- Carries the roller that tensions a wheel-drive chain, and is moved along a slot to take up slack.
- Datum: outer face of the drive plate, on which it stands. The slot is 6.6 mm wide.
- An M6 × 50 screw, tightened to 6 N m, runs through the part into a nut in the plate. An 18 mm washer lies under its head and also keeps the roller on.
- Roller: 20 mm outside, bore 12.2, length 19.3, turning freely.
- The chain's middle runs 28.7 mm from the plate, 13.5 mm wide over its pins. All of that width must lie on the roller.
- Roller load: up to 360 N, square to the post.
- The side wall is 66 mm from the plate.
- Two a year.

A shouldered post with one screw down its middle does it all, turned from 6061-T6 bar.

The foot is 20 mm across, to stand firmly over the slot, and 17 mm long. That puts the roller from about 17 to 36.5 mm off the plate, and the chain needs 22 to 35.4. The pin above it is 12 mm, 0.2 less than the roller's bore. The whole post is 36.6 mm long, so the washer clamps on the post and leaves the roller 0.3 mm of end play.

Friction holds the setting. 6 N m on an M6 screw gives about 5 kN, and at a friction of 0.15 that resists 750 N, twice the load.

At the shoulder, 360 N on a lever of 11.7 mm bends the bored pin with 27 MPa.

The model, in FreeCAD:

```python
"""Tensioner post."""

import FreeCAD as App
import Part
from FreeCAD import Vector

CLEAR = {3: 3.4, 4: 4.5, 5: 5.5, 6: 6.6, 8: 9, 10: 11}
LEAD_IN = 0.5
TENSIONER_D = 20
TENSIONER_FOOT = 17
TENSIONER_PIN = 12
TENSIONER_L = 36.6


def revolved(*points):
    """A solid of revolution about Z from the (radius, z) corners of its half section."""
    corners = [Vector(r, 0, z) for r, z in points]
    section = Part.Face(Part.makePolygon(corners + corners[:1]))
    return section.revolve(Vector(0, 0, 0), Vector(0, 0, 1), 360)


TENSIONER_PROFILE = [(TENSIONER_D / 2 - LEAD_IN, 0), (TENSIONER_D / 2, LEAD_IN), (TENSIONER_D / 2, TENSIONER_FOOT), (TENSIONER_PIN / 2, TENSIONER_FOOT), (TENSIONER_PIN / 2, TENSIONER_L - LEAD_IN), (TENSIONER_PIN / 2 - LEAD_IN, TENSIONER_L)]

post = revolved((0, 0), *TENSIONER_PROFILE, (0, TENSIONER_L))
post = post.cut(Part.makeCylinder(CLEAR[6] / 2, TENSIONER_L))

result = post
Part.show(result)
```
